Each end of a four-cell AA battery needs a contact that brings the current out through the holder's plastic wall to a soldered lead of 0.2 mm². The wall is about 1.5 mm thick. On the cell's axis it has a 2.6 mm hole for a 2.5 mm tubular rivet with a 4 mm head, and a slot 3.4 mm wide and 1.3 mm high is centred 5.2 mm below that axis. One of the two contacts also carries a soldered coil spring, 5.3 mm outside and 4.4 mm inside, round the rivet's head. The current reaches 1.3 A, and the lead may be tugged when the battery is unplugged. A year's kits take 60,000 pieces, all for dry indoor use.

The contact has to lie flat inside the wall and offer a solder point outside it, so I make it in one piece with a bent tail. It is stamped from 0.3 mm brass, bent in the same tool and nickel plated.

The pad is 7 mm across, which seats the 5.3 mm spring with room for solder, and has a 2.6 mm hole for the rivet. A tail 3 mm wide runs down and turns out through the slot with an inside radius of 0.3 mm. The slot leaves 0.2 mm on each side of the tail, so it also keeps the tag from turning when the lead is tugged.

The tail ends 5.5 mm behind the wall's inner face, about 4 mm outside the plastic. Its 1.2 mm eye is 1.5 mm from the tip, which keeps the joint about 2.5 mm from the wall while it is soldered. The tip's corners are rounded to 0.8 mm.

The model, in CadQuery:

```python
"""Solder tag. An end contact whose tail is bent out through the holder's wall.
The cell's axis is the z axis; z = 0 is the wall's inner face, +z points to the cell and +y points up."""

import cadquery as cq

EYELET_HOLE = 2.6
STRIP, CONTACT_D = 0.3, 7
TAG_WIDTH, TAG_DROP, TAG_REACH, TAG_BEND_R, TAG_CORNER = 3, 5.2, 5.5, 0.3, 0.8
TAG_HOLE, TAG_EYE = 1.2, 1.5

knee = -TAG_DROP + STRIP / 2 + TAG_BEND_R
outer_r = TAG_BEND_R + STRIP

# the bent tail, drawn from the side
tail = (
    cq.Workplane("YZ")
    .moveTo(0, 0)
    .lineTo(knee, 0)
    .tangentArcPoint((-TAG_BEND_R, -TAG_BEND_R))
    .lineTo(knee - TAG_BEND_R, -TAG_REACH)
    .lineTo(knee - outer_r, -TAG_REACH)
    .lineTo(knee - outer_r, -TAG_BEND_R)
    .tangentArcPoint((outer_r, outer_r))
    .lineTo(0, STRIP)
    .close()
    .extrude(TAG_WIDTH / 2, both=True)
    .edges("|Y")
    .edges("<Z")
    .fillet(TAG_CORNER)
)

eyelet = cq.Workplane("XY").circle(EYELET_HOLE / 2).extrude(STRIP)
eye = (
    cq.Workplane("XZ", origin=(0, -TAG_DROP, TAG_EYE - TAG_REACH))
    .circle(TAG_HOLE / 2)
    .extrude(0.5, both=True)
)

tag = (
    cq.Workplane("XY")
    .circle(CONTACT_D / 2)
    .extrude(STRIP)
    .union(tail)
    .cut(eyelet)
    .cut(eye)
)

result = tag
```
